- Closes the water tank of a mopping robot from below, for good.
- Datum: middle of the tank's front edge; y rearward, heights from the tank's underside.
- Tank: ABS, open downward, 250 wide and 104.5 deep, rear edge rounded; walls 1.8 thick, their foot at 1.8. Inner roof at 9.9.
- An air valve pokes through the front wall at x 87.2 and needs 12 of free width inside.
- Two outlet valves, 6 across, for a 1.8 wall, at (±50, 42).
- Mop plate below: two springs, 5.9 across, press it down from seats at height 8, at (±80, 46). It rises 2 and drops 1.5; its hooks at x ±45, 0.4 to 1.7 ahead of the front edge, must then be caught at height 1.8.
- Inside pressure 20 mbar; always wet.
- 200,000 a year.

ABS welds to the ABS tank, which gives a tight joint without a gasket. The plate is 1.8 thick and fills the room under the walls. A lip 1 high and 1.25 wide stands 0.15 inside them and centres the plate for welding; it is interrupted for 12 mm at the air valve.

The springs need more length than the thin mop gap offers, so each gets a blind well that rises into the tank. It is 6.6 across at its inner end, widens toward the mouth, and stops 0.4 below the roof. The water stays outside it.

Two ledges, 16 wide, stand 1.6 proud of the front edge. The mop's hooks overlap them by 1.2 and land there at full drop.

The pressure pushes with 0.002 N/mm² × 22,000 mm² = 44 N, mostly on the weld. The plate bows by about half a millimetre if the walls hold its edge stiffly, and by more if they yield; whether the mop keeps enough of its 2 mm of lift has to be tested. Injection moulding forms wells, lip and ledges at once.

The model, in CadQuery:

```python
"""Tank floor, the right way up. The origin lies on the ground under the robot's middle: 58 ahead of the brief's datum and 8 below it."""

import math
import cadquery as cq

DRAFT = 0.6
HALF, SIDE_R, CORNER_R = 165, 320, 130
CORNER_AT = (HALF - SIDE_R + math.sqrt(2 * (SIDE_R - CORNER_R) ** 2 - (SIDE_R - HALF) ** 2)) / 2
SOLE = 8
TANK_FRONT = 58
TANK_HALF = 125
TANK_WALL = 1.8
DRIPS = [(-50, 100), (50, 100)]
PUMP_AT = (87.2, 41.1)
VALVE_D = 6
MOP_HOOK_X = 45
MOP_SPRING_AT = (80, 104)
MOP_SPRING_TOP = 16
SIDES = (1, -1)


def both(places):
    return [(s * x, y) for x, y in places for s in SIDES]


def polar(r, angle, centre=(0, 0)):
    return centre[0] + r * math.cos(math.radians(angle)), centre[1] + r * math.sin(math.radians(angle))


def plan_arcs():
    """Centre, radius, start and sweep of the plan's eight arcs."""
    a = math.degrees(math.asin(CORNER_AT / (SIDE_R - CORNER_R)))
    for turn in range(0, 360, 90):
        yield polar(HALF - SIDE_R, turn), SIDE_R, turn - a, 2 * a
        yield polar(CORNER_AT * math.sqrt(2), turn + 45), CORNER_R, turn + a, 90 - 2 * a


def plan(inset, z0):
    arcs = [
        (polar(r - inset, start + sweep_by / 2, centre), polar(r - inset, start + sweep_by, centre))
        for centre, r, start, sweep_by in plan_arcs()
    ]
    outline = cq.Workplane("XY", origin=(0, 0, z0)).moveTo(*arcs[-1][1])
    for middle, end in arcs:
        outline = outline.threePointArc(middle, end)
    return outline.close()


def cones(places, d, z0, z1, draft=DRAFT):
    """Round posts from their root z0 to their tip z1, where they are d across."""
    root = d + 2 * (z1 - z0) * math.tan(math.radians(draft))
    cone = cq.Solid.makeCone(root / 2, d / 2, z1 - z0, cq.Vector(0, 0, z0))
    return cq.Workplane("XY").pushPoints(places).eachpoint(lambda loc: cone.moved(loc))


def tank_slab(inset, z0, z1):
    side, front = TANK_HALF - inset, TANK_FRONT + inset
    block = (
        cq.Workplane("XY")
        .box(2 * side, 180 - front, z1 - z0, centered=(True, False, False))
        .translate((0, front, z0))
    )
    return (
        plan(2.5 + inset, z0)
        .extrude(z1 - z0)
        .intersect(block)
        .edges("|Z and (>X or <X)")
        .fillet(14 - inset)
    )


TANK_FOOT = SOLE + TANK_WALL
MOP_HOOKS = (MOP_HOOK_X, -MOP_HOOK_X)
MOP_SPRINGS = both([MOP_SPRING_AT])

# ledges of the mop's hooks
ledges = (
    cq.Workplane("XY", origin=(0, 0, SOLE))
    .pushPoints([(x, TANK_FRONT) for x in MOP_HOOKS])
    .rect(16, 3.2)
    .extrude(TANK_WALL)
)

# locates the weld
lip = (
    tank_slab(TANK_WALL + 0.15, TANK_FOOT, TANK_FOOT + 1)
    .cut(tank_slab(TANK_WALL + 1.4, TANK_FOOT, TANK_FOOT + 1))
    .cut(cq.Workplane("XY", origin=(PUMP_AT[0], TANK_FRONT, TANK_FOOT)).rect(12, 12).extrude(1))
)

drips = cq.Workplane("XY", origin=(0, 0, SOLE)).pushPoints(DRIPS).circle(VALVE_D / 2).extrude(TANK_WALL)

floor = (
    tank_slab(0, SOLE, TANK_FOOT)
    .union(ledges)
    .union(lip)
    .union(cones(MOP_SPRINGS, 9.6, SOLE + 1, MOP_SPRING_TOP + 1.5))  # wells of the mop's springs
    .cut(cones(MOP_SPRINGS, 6.6, SOLE, MOP_SPRING_TOP, 2 * 0))
    .cut(drips)
) if False else (
    tank_slab(0, SOLE, TANK_FOOT)
    .union(ledges)
    .union(lip)
    .union(cones(MOP_SPRINGS, 9.6, SOLE + 1, MOP_SPRING_TOP + 1.5))  # wells of the mop's springs
    .cut(cones(MOP_SPRINGS, 6.6, SOLE, MOP_SPRING_TOP, 2))
    .cut(drips)
)

result = floor
```
